This block closes one end of a linear slide's rail and carries the belt's drive pulley. Take x = 0 at the rail's end face with the block toward −x, y = 0 at mid-width and z = 0 at the base. The rail offers four M5 threads at y ±11, z 6 and 35.5, two 5 mm dowels standing 5 mm out at y ±25.5, z 27, and nut slots at z 16 in its sides and y ±22.5 underneath. The pulley axis lies along y at x −35.5, z 33.5; its two 42 x 9 mm bearings end at y ±26, and pulley and bearings must come out sideways as one. The belt is 28 mm wide, 40.5 mm high over the loop, and loads the pulley with up to 1,000 N. Motor brackets need a 42 mm pilot, M5 on 44 x 34 (44 along x) and M6 on a 53 mm circle at 0, ±53 and 180° from +x. Two rubber bumpers with 6.2 mm barbed stems sit at y ±17, z 61. A cover 56 wide, 66.5 high and 2.5 mm thick closes the outer end from z 0.5 up, with four M3 screws at y ±22, z 7 and 60.5. Height limit 70 mm, level with the carriage's table; 800 a year.

One 42 mm bore straight through serves as motor pilot and as both bearing seats, so the seats are cut from one side and stay in line. A 44.5 mm circlip groove outside each bearing holds the pulley unit and leaves 2.65 mm of metal to the side face. Each bearing presses with 500 N, or 500 / (42 × 9) = 1.3 MPa, which 6061-T6 carries easily. At 800 a year I mill the block from flat bar, 71 x 61 x 69.5 mm.

A pocket 34.2 wide and 51 high, open at the outer end, takes the pulley and leaves a 9 mm wall against the rail. Two windows in that wall pass the belt. The screw heads sink until 4 mm remains under them; the upper pair is reached through the pocket before the pulley goes in. One dowel hole is round and the other a slot with 0.5 mm each way, so pitch error cannot jam them. Notches at the rail's slots let nuts in after assembly. The motor pattern is repeated on the far side.

The part in CadQuery (millimetres):

```python
"""Drive housing."""

import math
import cadquery as cq

PITCH = {3: 0.5, 4: 0.7, 5: 0.8, 6: 1.0, 8: 1.25}  # ISO 261, coarse
CLEARANCE = {3: 3.4, 4: 4.5, 5: 5.5, 6: 6.6}  # ISO 273, medium
DRILL_POINT = 140
DRILL_PAST = 3  # pitches of drilled hole under a thread
LEAD_IN = 0.4
REAM_STOCK, REAM_PAST = 0.2, 0.7  # the drill is so much thinner and deeper than the reamer
RAIL_W = 60
SLOT_W = 11
SLOT_DEEP = 6.5
SIDE_SLOT_Z = 16
BASE_SLOT_Y = 22.5
PORT_Y = 11
PORT_ZS = (6, 35.5)
DOWEL_D, DOWEL_L, DOWEL_Y, DOWEL_Z = 5, 12, 25.5, 27  # ISO 2338
DOWEL_IN_RAIL = 7
DOWEL_FLOAT = 0.5  # each way: a housing takes one dowel in a hole and the other in a slot
HOUSING_W, HOUSING_EDGE, HOUSING_BREAK = 61, 2, 0.4
DRIVE_L, DRIVE_H, DRIVE_AXIS = 71, 69.5, 35.5
AXIS_Z = 33.5
BAND_W, BAND_DEEP = 30, 0.4
HOUSING_WALL, SCREW_WALL = 9, 4  # against the profile, and under the sunk screw heads
POCKET_W, POCKET_H, POCKET_R, POCKET_LEAD = 34.2, 51, 6.5, 1  # centred on the pulley
WINDOW_W, WINDOW_ZS, WINDOW_R = 33, ((11.5, 20.5), (43.5, 56)), 2.5  # the upper one also clears the tip of the carriage's belt clamp, which enters it when the bumpers are squashed
HEAD_ROOM_D = 9
SIDE_ENTRY_L, BASE_ENTRY_L, ENTRY_R = 10, 19, 2  # notches that let slot nuts in
BASE_ENTRY_R = 3
MOTOR_GRID = (44, 34)  # M5
MOTOR_PCD, MOTOR_ANGLES = 53, (0, 53, 180, -53)  # M6
SIDE_THREAD = 8
COVER_W, COVER_T, COVER_RIM, COVER_FOOT, COVER_R, COVER_PLAY = 56, 2.5, 2.5, 0.5, 3, 0.3
COVER_SCREW_Y, COVER_SCREW_IN, COVER_THREAD = 22, 6.5, 7  # as far from the top edge as from the bottom: a cover fits either way up
BUMPER_Y = 17
BUMPER_Z = 61
STEM_D = 6.2
STEM_L = 8
BARB_AT = 4
BARB_GROOVE_D = 7.4
BARB_GROOVE_W = 3
DRIVE_BEARING = (25, 42, 9)  # 6905
HUB_END = 26
SLIP = 0.02
BORE_GROOVE_D = 44.5
BORE_GROOVE_W = 1.85
BOTH = (-1, 1)


def oblong(u0, u1, v0, v1, radius):
    """A rectangle with rounded corners."""
    corners = [(u0, v0), (u1, v0), (u1, v1), (u0, v1), (u0, v0)]
    return cq.Sketch().polygon(corners).vertices().fillet(radius)


def turned(corners):
    """A solid about z through corners (radius, z)."""
    return cq.Workplane("XZ").polyline(corners).close().revolve(360, (0, 0), (0, 1))


def facing(tool, points, normal):
    """The tool at each point on a face, its z pointing out of the metal."""
    places = [cq.Plane(origin=point, normal=normal).location for point in points]
    return cq.Workplane().newObject([tool.val().moved(place) for place in places])


def point_length(d):
    return d / 2 / math.tan(math.radians(DRILL_POINT / 2))


def blind_hole(d, depth, drill, drilled):
    """A hole from z = 0 down: lead-in, finished diameter, and the drill's hole under it."""
    step = [(d / 2, -depth), (drill / 2, -depth)] if drill < d else []
    return turned([(0, 0), (d / 2 + LEAD_IN, 0), (d / 2, -LEAD_IN), *step, (drill / 2, -drilled), (0, -drilled - point_length(drill))])


def tapped_hole(d, depth):
    return blind_hole(d, depth, d - PITCH[d], depth + DRILL_PAST * PITCH[d])


def open_hole(d, depth, lead=LEAD_IN):
    return turned([(0, 0), (d / 2 + lead, 0), (d / 2, -lead), (d / 2, -depth), (0, -depth)])


PORTS = [(side * PORT_Y, z) for z in PORT_ZS for side in BOTH]
COVER_SCREWS = [(side * COVER_SCREW_Y, z) for z in (COVER_FOOT + COVER_SCREW_IN, DRIVE_H - COVER_RIM - COVER_SCREW_IN) for side in BOTH]
COVER_HALF = COVER_W / 2 + COVER_PLAY
COVER_RECESS = oblong(-COVER_HALF, COVER_HALF, -2 * COVER_R, DRIVE_H - COVER_RIM + COVER_PLAY, COVER_R)
POCKET = oblong(-POCKET_W / 2, POCKET_W / 2, AXIS_Z - POCKET_H / 2, AXIS_Z + POCKET_H / 2, POCKET_R)
WINDOWS = [oblong(-WINDOW_W / 2, WINDOW_W / 2, *zs, WINDOW_R) for zs in WINDOW_ZS]
NUT_ENTRIES = [  # outline in x and z, depth from the side
    (oblong(-SIDE_ENTRY_L, 2 * ENTRY_R, SIDE_SLOT_Z - SLOT_W / 2, SIDE_SLOT_Z + SLOT_W / 2, ENTRY_R), (HOUSING_W - RAIL_W) / 2 + SLOT_DEEP),
    (oblong(-BASE_ENTRY_L, 2 * BASE_ENTRY_R, -2 * BASE_ENTRY_R, SLOT_DEEP, BASE_ENTRY_R), (HOUSING_W + SLOT_W) / 2 - BASE_SLOT_Y),
]
MOTOR_HOLES = {
    5: [(-DRIVE_AXIS + i * MOTOR_GRID[0] / 2, AXIS_Z + k * MOTOR_GRID[1] / 2) for i in BOTH for k in BOTH],
    6: [(-DRIVE_AXIS + MOTOR_PCD / 2 * math.cos(a), AXIS_Z + MOTOR_PCD / 2 * math.sin(a)) for a in map(math.radians, MOTOR_ANGLES)],
}
DOWEL_IN_HOUSING, STEM_HOLE = DOWEL_L - DOWEL_IN_RAIL + 0.5, STEM_L + 0.5

# The block, with its edges broken
block = (
    cq.Workplane("XY", origin=(-DRIVE_L, 0, 0))
    .box(DRIVE_L, HOUSING_W, DRIVE_H, centered=(False, True, False))
    .edges("|X and >Z")
    .fillet(HOUSING_EDGE)
    .edges("<X or >X or (|X and <Z)")
    .chamfer(HOUSING_BREAK)
)

# Band along the top
band = (
    cq.Workplane("YZ")
    .polyline([
        (-BAND_W / 2, DRIVE_H - BAND_DEEP),
        (BAND_W / 2, DRIVE_H - BAND_DEEP),
        (BAND_W / 2 + BAND_DEEP, DRIVE_H),
        (-BAND_W / 2 - BAND_DEEP, DRIVE_H),
    ])
    .close()
    .extrude(-DRIVE_L)
)
block = block.cut(band)

# Cover recess, pocket and windows
outer_face = cq.Workplane("YZ", origin=(-DRIVE_L, 0, 0))
for sketch, depth in ((COVER_RECESS, COVER_T), (POCKET, DRIVE_L - HOUSING_WALL), *((w, DRIVE_L) for w in WINDOWS)):
    block = block.cut(outer_face.placeSketch(sketch).extrude(depth))

# Dowel slot
dowel_slot = (
    cq.Workplane("YZ")
    .center(DOWEL_Y, DOWEL_Z)
    .slot2D(2 * DOWEL_FLOAT + DOWEL_D + SLIP, DOWEL_D + SLIP)
    .extrude(-DOWEL_IN_HOUSING)
)
block = block.cut(dowel_slot)

# Lead-ins of the pocket and the dowel slot
for x, (y, z), (w, h), lead in (
    (COVER_T - DRIVE_L, (0, AXIS_Z), (POCKET_W, POCKET_H), POCKET_LEAD),
    (0, (DOWEL_Y, DOWEL_Z), (2 * DOWEL_FLOAT + DOWEL_D, DOWEL_D), LEAD_IN),
):
    mouth = cq.selectors.BoxSelector(
        (x - 0.1, y - w / 2 - 0.2, z - h / 2 - 0.2),
        (x + 0.1, y + w / 2 + 0.2, z + h / 2 + 0.2),
        boundingbox=True,
    )
    block = block.edges(mouth).chamfer(lead)

# Dowel hole
dowel_hole = blind_hole(DOWEL_D + SLIP, DOWEL_IN_HOUSING, DOWEL_D - REAM_STOCK, DOWEL_IN_HOUSING + REAM_PAST)
block = block.cut(facing(dowel_hole, [(0, -DOWEL_Y, DOWEL_Z)], (1, 0, 0)))

# Mounting screws, their heads sunk from the cover side
block = block.cut(outer_face.pushPoints(PORTS).circle(CLEARANCE[5] / 2).extrude(DRIVE_L))
block = block.cut(outer_face.pushPoints(PORTS).circle(HEAD_ROOM_D / 2).extrude(DRIVE_L - SCREW_WALL))

# Cover screws
block = block.cut(facing(tapped_hole(3, COVER_THREAD), [(COVER_T - DRIVE_L, y, z) for y, z in COVER_SCREWS], (-1, 0, 0)))

# Bumper stems, with a groove for the barb
barb_groove = (
    cq.Workplane("XY", origin=(0, 0, -BARB_AT - BARB_GROOVE_W))
    .circle(BARB_GROOVE_D / 2)
    .extrude(BARB_GROOVE_W)
)
stem_hole = blind_hole(STEM_D, STEM_HOLE, STEM_D, STEM_HOLE)
bumpers = [(0, side * BUMPER_Y, BUMPER_Z) for side in BOTH]
block = block.cut(facing(stem_hole, bumpers, (1, 0, 0))).cut(facing(barb_groove, bumpers, (1, 0, 0)))

bore = open_hole(DRIVE_BEARING[1], HOUSING_W / 2)
bore_groove = cq.Workplane("XY").circle(BORE_GROOVE_D / 2).extrude(BORE_GROOVE_W)

for side in BOTH:  # the far side repeats the near one
    y = side * HOUSING_W / 2
    for sketch, depth in NUT_ENTRIES:
        block = block.cut(cq.Workplane("XZ", origin=(0, y, 0)).placeSketch(sketch).extrude(side * depth))
    block = block.cut(facing(bore, [(-DRIVE_AXIS, y, AXIS_Z)], (0, side, 0)))
    for d, spots in MOTOR_HOLES.items():
        block = block.cut(facing(tapped_hole(d, SIDE_THREAD), [(x, y, z) for x, z in spots], (0, side, 0)))
    # circlip groove
    block = block.cut(facing(bore_groove, [(-DRIVE_AXIS, side * HUB_END, AXIS_Z)], (0, side, 0)))

result = block
```
